A tiny aircraft is charged through the bare end of a springy wire, which is always live. Design a shroud that lets the right charger lead in and keeps the wrong one out.

- Wire: 0.2 mm bronze, with a straight end 7 mm long; the shroud is glued on and may cover up to 4 mm of it
- Plus contact: slit tube, 0.5 mm outside, which needs at least 1.2 mm of wire to grip
- Minus contact: clip with 0.8 mm jaws, which must not touch the wire's end
- Supply: 4.2 V, 10 mA
- The user must see at a glance which end is plus.
- Mass matters: the whole craft weighs 1 g.
- 20 a year

The two charger contacts differ in size, so the mouth can sort them. It is 0.6 mm wide: the 0.5 mm tube enters with 0.05 mm all round, and a 0.8 mm jaw cannot. But a jaw laid across the mouth would touch a wire tip that is level with the rim, and a jaw's square corner can dip 0.3 mm into the 0.6 mm mouth. So the sleeve is glued on with the tip 0.5 mm inside the rim, which keeps the corner 0.2 mm off the wire. The mouth is 2.0 mm deep, which leaves the tube 1.5 mm of wire to grip, more than the 1.2 mm it needs. The sleeve covers 2.5 mm of the wire.

Behind the mouth the bore narrows to 0.4 mm for 1.0 mm. Glue fills the gap round the 0.2 mm wire there, and the step stops the contact before it reaches the glue.

The outside is 1.0 mm and the length 3.0 mm. That leaves walls of 0.2 mm at the mouth and 0.3 mm behind it. The rim's outer edge is broken by 0.1 mm. ABS insulates, turns cleanly from rod and comes in red, which marks the plus end.

The part in build123d (millimetres):

```python
"""Red sleeve. Shrouds the plus wire's end: the charger's tubular plus contact enters its mouth, and the minus clip cannot."""

from build123d import *

EDGE_BREAK = 0.1
# The wire's tip is glued 0.5 inside the rim, out of a minus jaw's reach
RED_SLEEVE_D, RED_SLEEVE_BORE, RED_SLEEVE_L, RED_SLEEVE_MOUTH = 1.0, 0.4, 3.0, (0.6, 2.0)


def barrel(d, length):
    return [(d / 2, 0), (d / 2, length - EDGE_BREAK), (d / 2 - EDGE_BREAK, length)]


RED_SLEEVE_PROFILE = barrel(RED_SLEEVE_D, RED_SLEEVE_L)
profile = RED_SLEEVE_PROFILE
bore = RED_SLEEVE_BORE
recess = RED_SLEEVE_MOUTH

with BuildPart() as part:
    with BuildSketch(Plane.XZ):
        Polygon((bore / 2, 0), *profile, (bore / 2, profile[-1][1]), align=None)
    revolve(axis=Axis.Z)
    if recess:
        with Locations((0, 0, profile[-1][1])):
            Hole(recess[0] / 2, recess[1])

result = part.part
```
